Upright laboratory freezers hold their shelves on clips that can be moved up and down. This part is the upright rail that the clips hook into. Two stand on the rear wall and two on the side walls.

- Shelf heights adjust in steps of about 25 mm over most of a chamber 1,473 mm high.
- Clip: 1.5 mm thick. Its hook is 12 mm high, reaches 6 mm behind the rail's face and drops 5 mm. Its throat takes up to 1.3 mm of metal. Its foot bears on the face for 9 mm, from the throat's top down.
- Wall: M4 threaded inserts 91, 721 and 1,351 mm above the chamber floor. Their heads stand 1 mm proud and carry 8 mm spacers.
- The shelf's edge passes 13 mm from the wall.
- Load: four shelves of 300 N, which with their own weight put up to 90 N on each clip.
- Down to -25 °C, wet at defrosting, wiped with detergent and 70% ethanol.
- 12,000 a year.

The clips need a slotted face with free space behind it, so I make a channel, open to the wall. It is 20 mm wide and 10.2 mm deep, which leaves 3 mm to the passing shelf. The spacers fill the gap under each screw, so tightening doesn't crush the channel.

At 12,000 a year, coil is worth setting up for: the slots are punched in the flat, the strip is roll-formed, and lengths of 1,280 mm are cut off. Stainless 304 has no coating for the clips to scrape through.

The metal is 1.21 mm thick, to enter the clip's 1.3 mm throat. Each slot is 2 mm wide, with 4.5 mm round ends, and 15.5 mm high overall, so the 12 mm hook passes straight in and then drops. At 25.4 mm pitch, 9.9 mm of solid web is left between slots, enough for the clip's 9 mm foot. There are 46 slots; the one in the middle is left out for the middle screw.

The rail has room for one more slot at each end, but a clip wouldn't seat in the lower one. Only 8.7 mm would lie between that slot and the 8 mm head of the end screw, and the clip's foot is 10 mm long with its rounded end, so it would land on the head about 1.2 mm before the clip is seated. I leave the slot out at both ends, which lets either end stand up. From the lowest slot to the highest is 1,168 mm, most of the chamber's 1,473 mm.

CAD program (build123d, mm):

```python
"""Slotted shelf rail. Its origin is at mid-length on the wall; y runs up, z out into the chamber.

RAILS places it in the freezer, where heights count from the room's floor, 114 mm below the chamber's."""

from build123d import *

T_RAIL = 1.21
CLEAR = 4.8
NUT_HEAD, SPACER = 1, 8
IN_W = 610
IN_D = 723
RAIL_W, RAIL_D, RAIL_L, RAIL_Z, RAIL_X, RAIL_Y = 20, NUT_HEAD + SPACER + T_RAIL, 1280, 835, 265, 90
SLOT_PITCH, SLOT_L, SLOT_W, SLOT_EYE, SLOTS = 25.4, 11, 2, 4.5, 23  # in a 24th slot, the clip's foot would meet the end screw's head
FRONT = Rot(90, 0, 0)
RIGHT = Rot(0, 0, 90) * Rot(90, 0, 0)
LEFT = Rot(0, 0, -90) * FRONT


def spots(way, xs, ys, zs):
    return [Pos(x, y, z) * way for x in xs for y in ys for z in zs]


def both(size):
    return -size, size


RAILS = [*spots(FRONT, both(RAIL_X), [IN_D], [RAIL_Z]), Pos(-IN_W / 2, RAIL_Y, RAIL_Z) * RIGHT, Pos(IN_W / 2, RAIL_Y, RAIL_Z) * LEFT]
RAIL_SCREWS = [rail * Pos(0, y, RAIL_D) for rail in RAILS for y in (10 - RAIL_L / 2, 0, RAIL_L / 2 - 10)]


def folded(plane, points, t, start, end, radius=None):
    """Sheet whose middle runs through points, from start to end along the plane's normal."""
    with BuildPart() as sheet:
        with BuildSketch(plane.offset(start)):
            with BuildLine():
                FilletPolyline(*points, radius=(radius or t) + t / 2)
            trace(line_width=t)
        extrude(amount=end - start)
    return sheet.part


def mirrored(points):
    """A profile that is symmetric about its second axis, from one half."""
    return [(-a, b) for a, b in reversed(points)] + points


def pierce(home, places, d, depth=34):
    """Holes at places of the product, in the piece that stands at home."""
    with Locations(*[home.inverse() * place for place in places]):
        Cylinder(d / 2, depth, mode=Mode.SUBTRACT)


t = T_RAIL
with BuildPart() as rail:
    add(folded(Plane.XZ, mirrored([(RAIL_W / 2 - t / 2, RAIL_D - t / 2), (RAIL_W / 2 - t / 2, 0)]), t, *both(RAIL_L / 2)))
    with BuildSketch():
        with Locations(*[(0, k * SLOT_PITCH) for k in range(-SLOTS, SLOTS + 1) if k]):
            Rectangle(SLOT_W, SLOT_L)
            with GridLocations(0, SLOT_L, 1, 2):
                Circle(SLOT_EYE / 2)
    extrude(amount=RAIL_D, mode=Mode.SUBTRACT)
    pierce(RAILS[0], RAIL_SCREWS[:3], CLEAR)

result = rail.part
```
